A router's spindle is bolted to a vertical slide and must be squared to the bed by swinging it sideways, about 0.1 degree each way. This part joins the two. 40 are needed a year.

Datum: a 6 mm pivot pin in the slide's front; y across, z up.

- Slide: 220 mm wide, from z -25 to 365, with M8 threads at y ±95, z -5, 160 and 315.
- Spindle: back 150 mm wide and centred, with M8 threads at y ±50, z 0, 90 and 255. Two 6 mm pins stand 12 mm out of it at y 0, z 45 and 255.
- The spindle is fitted on the bench, then hung on the slide and adjusted from the front.
- Spindle and tool weigh 30 kg. The cutter, at z -315, takes 400 N in any direction.

Two flat faces and accurate holes call for milled tooling plate: 6061, 25.4 mm thick, 216 x 365 mm, just inside the slide's outline.

The spindle's six screws enter from the back, with sunk heads so that the plate lies flat on the slide. A reamed hole takes one spindle pin. The other enters a slot 3 mm longer than wide, so it aligns the spindle whatever the exact distance between the pins.

The slide's screws at y ±95 lie outside the 150 mm spindle, where a key reaches them. Five have 10 mm holes, which let an M8 screw shift 1 mm. At the farthest, 329 mm from the pivot, that allows 0.17 degree each way. The sixth place has a 14 mm slot for an eccentric that does the swinging.

A 400 N side cut turns the plate with 400 x 0.315 = 126 N m. The clamped screws hold that by friction, so the setting stays.

The model, in build123d:

```python
"""Spindle plate. Dowelled and bolted to the spindle on the bench. On the slide, with the router's dust hood off, an eccentric swings it about the pivot pin to tram the spindle; x = 0 is its back, and the pivot pin, the brief's datum, is at z = 125."""

from build123d import *

PLATE_T = 25.4
ADJUST = 3
ECCENTRIC_D = 14
SLIDE_H = (100, 490)
ADAPTER_W, ADAPTER_H, ADAPTER_BOLTS = 216, (SLIDE_H[0], 465), [(y, h) for y in (-95, 95) for h in (120, 285, 440)]
*CLAMP_BOLTS, TRAM_BOLT = ADAPTER_BOLTS
TRAM_PIVOT, TRAM_HOLE_D, TRAM_SINK_D, TRAM_SINK = (0, 125), 10, 18, 11
SPINDLE_BOLTS = [(y, h) for y in (-50, 50) for h in (125, 215, 380)]
SPINDLE_PINS = [(0, 170), (0, 380)]
THREADS = {3: (0.5, 2.5, 3.4, 6.5), 4: (0.7, 3.3, 4.5, 8), 5: (0.8, 4.2, 5.5, 10), 6: (1, 5, 6.6, 11), 8: (1.25, 6.8, 9, 15), 10: (1.5, 8.5, 11, 18)}
LEAD_IN, FIT = 0.5, 0.03
DOWEL_D = 6
DOWEL_OUT = 12
DOWEL_SLOT, DOWEL_SLOT_DEPTH = 3, DOWEL_OUT + 1  # the second dowel of a pair stands in a slot that is so much longer than wide
X = Vector(1, 0, 0)
BELOW = (Align.CENTER, Align.CENTER, Align.MAX)


def facing(point, way):
    return Location(Plane(origin=point, z_dir=way))


def drill(points, way, d, depth):
    """Holes into the face that looks along way; a thread that runs through has its major diameter."""
    with Locations(*[facing(point, way) for point in points]):
        Cylinder(d / 2, depth, align=BELOW, mode=Mode.SUBTRACT)


def clear(points, way, m, depth):
    drill(points, way, THREADS[m][2], depth)


def counterbore(points, way, m, depth, sink=None):
    """For ISO 4762 heads, 1 below the face."""
    clear(points, way, m, depth)
    drill(points, way, THREADS[m][3], sink or m + 1)


def lead_in(points, way, d, size=LEAD_IN):
    with Locations(*[facing(point, way) for point in points]):
        Cone(d / 2, d / 2 + size, size, align=BELOW, mode=Mode.SUBTRACT)


def outline(plane, corners, radius=0):
    """A sketch through corners, all rounded by radius."""
    with BuildSketch(plane) as sketch:
        Polygon(*corners, align=None)
        if radius:
            fillet(sketch.vertices(), radius)
    return sketch.sketch


def mirrored(half):
    """A whole outline from its right half."""
    return [*half, *[(-a, b) for a, b in reversed(half)]]


def slots(spots, width, length, angle=0, plane=Plane.XY):
    with BuildSketch(plane) as sketch:
        with Locations(*spots):
            SlotCenterToCenter(length, width, rotation=angle)
    return sketch.sketch


def dowel_slots(spots, sunk=0, wider=0):
    """Upright slots at (y, height) on a plate's front, or so far under it."""
    return slots(spots, DOWEL_D + FIT + 2 * wider, DOWEL_SLOT, 90, Plane.YZ.offset(sunk - PLATE_T))


def dowel_seats(rounds, slotted):
    """In a plate's front, a reamed hole places a piece by one dowel, and a slot aligns it by the other, whatever their distance."""
    mouths = [(-PLATE_T, y, h) for y, h in rounds]
    drill(mouths, -X, DOWEL_D, PLATE_T)
    lead_in(mouths, -X, DOWEL_D)
    extrude(dowel_slots(slotted), DOWEL_SLOT_DEPTH, dir=X, mode=Mode.SUBTRACT)
    for spot in slotted:
        loft([dowel_slots([spot], wider=LEAD_IN), dowel_slots([spot], LEAD_IN)], ruled=True, mode=Mode.SUBTRACT)


pivot, clamps = [(0, *TRAM_PIVOT)], [(-PLATE_T, y, h) for y, h in CLAMP_BOLTS]
with BuildPart() as part:
    extrude(outline(Plane.YZ, mirrored([(ADAPTER_W / 2, h) for h in ADAPTER_H]), 5), PLATE_T, dir=-X)
    counterbore([(0, y, h) for y, h in SPINDLE_BOLTS], X, 8, PLATE_T)
    drill(clamps, -X, TRAM_HOLE_D, PLATE_T)
    drill(clamps, -X, TRAM_SINK_D, TRAM_SINK)
    extrude(slots([TRAM_BOLT], ECCENTRIC_D, ADJUST, 90, Plane.YZ), PLATE_T, dir=-X, mode=Mode.SUBTRACT)
    drill(pivot, X, DOWEL_D, PLATE_T)
    lead_in(pivot, X, DOWEL_D)
    dowel_seats(SPINDLE_PINS[:1], SPINDLE_PINS[1:])

result = part.part
```
